Top closure of a small air-operated adhesive valve, which also steadies the syringe beside it. Datum: the valve's axis on the body's top face, y to the rear.

- Body: 36 mm wide, from y = -13 to 31, corner radius 1.5 mm. M3 threads at (-12.5, 7) and (12.5, -7). Its rear face is screwed flat against an upright plate, which rises past the part.
- A 20 mm cylinder opens under the part. A spring of 15 mm outside diameter presses on it from below, and the piston's 10 mm pin strikes it at the end of each stroke. Together they push with up to 132 N.
- Air above the piston must escape.
- The syringe barrel, 25.4 mm across, stands upright at y = -30 and is changed from above. Its foot is held elsewhere.
- Adhesive gets wiped off.
- 60 a year.

Cap and syringe holder lie at the same height, so one flat plate does both. It is milled from 6 mm 6061 and anodised, all from one side.

Over the body it follows the 36 x 44 mm outline, except at the rear. Forward it tapers into a ring of 32 mm with a 25.8 mm hole. The 0.2 mm all round lets a barrel drop in by hand yet keeps it upright, and a 3.1 mm wall is left.

The rear edge is set back 0.5 mm from the body's mounting face, to y = 30.5. M3 screws in 3.4 mm holes let the cap shift 0.2 mm, so a flush edge could stand proud there, hold the valve off its plate and tilt the needle.

The two screws stand 28.6 mm apart across the cylinder. With 132 N between them the bending moment is 132 x 28.6 / 4 = 944 N mm, about 4 MPa in 36 x 6 mm. The plate hardly flexes, so the piston's stroke stays constant.

A 1.5 mm vent sits 8.75 mm off the axis, in the gap between the spring's outside and the cylinder wall, where neither can cover it.

The part in FreeCAD (millimetres):

```python
"""Valve cap."""

import math

import FreeCAD as App
import Part
from FreeCAD import Vector

CLEARANCE = {3: 3.4, 4: 4.5, 5: 5.5, 6: 6.6}

VALVE_W = 36
VALVE_FRONT = 13
VALVE_BACK = 31
CYLINDER_D = 20
SPRING_D = 15
CAP_T, SYRINGE_Y, BARREL_D, RING_D = 6, -30, 25.4, 32
CAP_SETBACK = 0.5  # keeps the cap off the plate behind the body, though its screws let it shift 0.2
CAP_SCREWS = [(-12.5, 7), (12.5, -7)]
VALVE_CAP_HOLES = {"screws": (CAP_SCREWS, CLEARANCE[3]), "vent": ([(0, (SPRING_D + CYLINDER_D) / 4)], 1.5),
                   "ring": ([(0, SYRINGE_Y)], BARREL_D + 0.4)}
CORNER_R = 1.5


def cap_outline():
    half_w, ring_r = VALVE_W / 2, RING_D / 2
    rear = VALVE_BACK - CAP_SETBACK
    corner_x = half_w - CORNER_R
    front_y, rear_y = CORNER_R - VALVE_FRONT, rear - CORNER_R
    # the slanted side cuts off all but the first bit of the front corner's arc
    slant = math.atan2(half_w - ring_r, front_y - SYRINGE_Y)

    def corner(side, y, angle):
        return Vector(side * (corner_x + CORNER_R * math.cos(angle)), y + CORNER_R * math.sin(angle), 0)

    edges = [
        Part.Arc(Vector(-ring_r, SYRINGE_Y, 0), Vector(0, SYRINGE_Y - ring_r, 0), Vector(ring_r, SYRINGE_Y, 0)).toShape(),
        Part.makeLine(Vector(corner_x, rear, 0), Vector(-corner_x, rear, 0)),
    ]
    for side in (1, -1):
        front_start = corner(side, front_y, -2 * slant)
        front_end = Vector(side * half_w, front_y, 0)
        rear_start = Vector(side * half_w, rear_y, 0)
        edges += [
            Part.makeLine(Vector(side * ring_r, SYRINGE_Y, 0), front_start),
            Part.Arc(front_start, corner(side, front_y, -slant), front_end).toShape(),
            Part.makeLine(front_end, rear_start),
            Part.Arc(rear_start, corner(side, rear_y, math.pi / 4), Vector(side * corner_x, rear, 0)).toShape(),
        ]
    return Part.Face(Part.Wire(Part.sortEdges(edges)[0]))


cap = cap_outline().extrude(Vector(0, 0, CAP_T))
for spots, d in VALVE_CAP_HOLES.values():
    for x, y in spots:
        cap = cap.cut(Part.makeCylinder(d / 2, CAP_T + 2, Vector(x, y, -1)))

result = cap
Part.show(result)
```
